- Holds one floor wheel under the edge of a heavy machine's base.
- Datum: the wheel's axis, 45 mm above the floor, and the face against which the axle screw seats.
- Axle: a shoulder screw with a 12 mm shoulder and an M10 thread that reaches 16 mm past the face.
- Base: steel plate 9.5 mm thick that can be tapped. Its underside is 16 mm above the axis and its edge 10 mm behind the face.
- Load: 1,600 N upward, 20 mm outside the face, when two wheels carry the whole machine.
- Wet floor, hosed daily.
- Four to a machine, 800 a year.

With the axis 16 mm below the base, a block 32 mm high has its thread exactly at mid-height. It can then be fitted either way up, and all four corners take the same piece.

The block is mild steel flat bar, 50 x 32 mm, sawn to 60 mm. The M10 thread is 19 mm deep, for a screw that reaches 16 mm. Two 9 mm holes take M8 screws from below into the base.

The wheel tries to tip the block about the base's edge, 30 mm from the load. The screws are 30 mm behind the face, so 20 mm behind that edge. Each carries 1,600 x 30/20/2 = 1,200 N, little for an M8. They stand 18 mm to either side of the axis, clear of the axle thread. The block is bolted, so a damaged one can be changed. It is powder coated against the wet.

The part in OpenSCAD (millimetres):

```openscad
// Axle block.

$fn = 96;

PITCH = 1.5;  // M10, coarse
CLEAR = 9;    // M8
AXLE_BLOCK = [50, 60, 32];
AXLE_HOLES = [[-30, -18], [-30, 18]];
eps = 0.01;

// A blind thread with the rest of its pilot hole, down from z = 0.
module tap(d, pitch, depth) {
    pilot = d - pitch;
    translate([0, 0, -depth])
        cylinder(d = d, h = depth + eps);
    translate([0, 0, -depth - 3 * pitch])
        cylinder(d = pilot, h = depth + 3 * pitch);
}

difference() {
    translate([-AXLE_BLOCK[0], -AXLE_BLOCK[1] / 2, -AXLE_BLOCK[2] / 2])
        cube(AXLE_BLOCK);

    rotate([0, 90, 0])
        tap(10, PITCH, 19);

    for (p = AXLE_HOLES)
        translate(p)
            cylinder(d = CLEAR, h = AXLE_BLOCK[2] + 2 * eps, center = true);
}
```
